- Seals the air joint between a robot vacuum's removable dust bin and its suction fan.
- The fan's inlet is a flat ring, 38 mm outside and 22 mm inside. The bin's outlet is a 22 mm hole in a flat wall, on the same axis.
- With the bin latched, the gap between ring and wall is 3.4 to 3.6 mm, because the wall leans back by 0.6° above and below a seam.
- The seal lies in an opening 39 mm across and must stay on the fan when the bin is pulled out.
- The bin moves straight along the axis, in and out, every few days. It must close by hand against a light latch.
- Suction: 3 kPa. Fine dust, room temperature.
- 100,000 a year.

The joint opens often, and the bin's wall is not quite parallel to the fan. The seal therefore has to be soft and take up a varying gap at little force.

I use a foam ring 5 mm thick. In the 3.4 to 3.6 mm gap it is squeezed by about 30 %, so it still touches all round where the wall leans away. A hard rubber ring would need a much closer gap, or push the bin back against its latch.

The ring is 38 mm outside and 22 mm inside, like the fan's inlet. That leaves a sealing band 8 mm wide and does not narrow the air path. It clears the 39 mm opening by 0.5 mm all round. The bin arrives straight along the axis, so the foam is pressed and not rubbed.

A flat ring with a plain hole is cut from sheet with a steel-rule die, which costs little to make. Its flat back gives the full band for gluing to the fan.

CAD program (CadQuery, mm):

```python
"""Fan gasket."""

import cadquery as cq

FAN_INLET = 22
GASKET_D = 38
GASKET_T = 5

result = (
    cq.Workplane("XY")
    .circle(GASKET_D / 2)
    .circle(FAN_INLET / 2)
    .extrude(GASKET_T)
)
```
